A stepper's rotor is built from four toothed cups on a shaft, with ring magnets between them. Eleven of these sheets and a different end sheet make one 6 mm cup.
- Stator bore 26 mm, with teeth at a pitch of 7.2 degrees; air gap 0.07 mm.
- Shaft seat 12.03 mm across; the cup is pressed on and must carry its share of 0.46 N m.
- Magnets: 24 mm outside, 12.1 mm bore.
- North and south cups must stand half a tooth pitch apart. The press can clock a cup only by features in the sheet, and one die should serve all four cups.
- The head starts and stops all day, so inertia matters.
- 132,000 a year.

The sheet is 0.5 mm M400-50A from a progressive die, which also stacks it: five half-sheared pegs, 1.2 mm across, lock each sheet to the next.

A pitch of 7.2 degrees means 50 teeth. The finished outside is 25.86 mm, which leaves the 0.07 mm gap. That is the size after grinding, which is done once the cups are pressed on the shaft. A sheet blanked at that size would have no stock for it: grinding 0.1 mm off all round would open the gap to 0.17 mm. So the die blanks this sheet and the end sheet 0.2 mm larger, at 26.06 mm. Round 1 mm gullets leave teeth about 0.65 mm wide after grinding.

The half-pitch offset comes from one trick. The teeth stand a quarter pitch off the pattern of holes. Turn a cup over, line up the same holes, and its teeth stand a quarter pitch off the other way: half a pitch in all. So one sheet serves north and south.

Ten holes of 3.4 mm at a radius of 9 mm take away nearly a fifth of the sheet's inertia. They are 36 degrees apart, exactly five teeth, so the press can clock the cup by any of them. They leave 1.3 mm of steel round the 12 mm bore, which grips the shaft by 0.03 mm.

CAD program (CadQuery, mm):

```python
"""Rotor lamination."""

import math
import cadquery as cq

SHEET = 0.5
BORE_D, AIR_GAP = 26, 0.07  # between the honed bore and the ground rotor
ROTOR_TEETH = 50
GULLET_D, GULLET_SINK = 1, 0.1  # round gaps between the teeth
LOCK_H = 0.25
LOCK_GRIP = 0.02
ROTOR_D = BORE_D - 2 * AIR_GAP
GRIND_STOCK = 0.2  # on the diameter; ground off once the cups are on the shaft
ROTOR_SHEET = SHEET
CUP_BORE = 12
CUP_LOCKS, CUP_LOCK_D, CUP_LOCK_R = 5, 1.2, 10.4  # half-sheared interlocks
RELIEF_D, RELIEF_R, RELIEFS = 3.4, 9, 10  # five teeth apart: they lower the inertia, and the press clocks a cup by any of them


def polar(r, angle):
    return r * math.cos(math.radians(angle)), r * math.sin(math.radians(angle))


def rotor_outline(diameter):
    """The teeth stand a quarter pitch off the holes, so a cup turned over is offset by half a pitch."""
    return (
        cq.Workplane("XY")
        .circle(diameter / 2)
        .extrude(ROTOR_SHEET)
        .polarArray(ROTOR_D / 2 - GULLET_SINK, 90 / ROTOR_TEETH, 360, ROTOR_TEETH)
        .circle(GULLET_D / 2)
        .cutBlind(ROTOR_SHEET)
    )


RELIEF_SPOTS = [polar(RELIEF_R, (k + 0.5) * 360 / RELIEFS) for k in range(RELIEFS)]
CUP_LOCK_SPOTS = [polar(CUP_LOCK_R, k * 360 / CUP_LOCKS) for k in range(CUP_LOCKS)]


def rotor_blank():
    holes = (
        cq.Workplane("XY")
        .circle(CUP_BORE / 2)
        .pushPoints(RELIEF_SPOTS)
        .circle(RELIEF_D / 2)
        .extrude(ROTOR_SHEET)
    )
    return rotor_outline(ROTOR_D + GRIND_STOCK).cut(holes)


sheet = rotor_blank()
spots = CUP_LOCK_SPOTS
size = CUP_LOCK_D

bosses = cq.Workplane("XY").pushPoints(spots).circle(size / 2).extrude(SHEET + LOCK_H)
pockets = cq.Workplane("XY").pushPoints(spots).circle((size - LOCK_GRIP) / 2).extrude(LOCK_H)

result = sheet.union(bosses).cut(pockets)
```
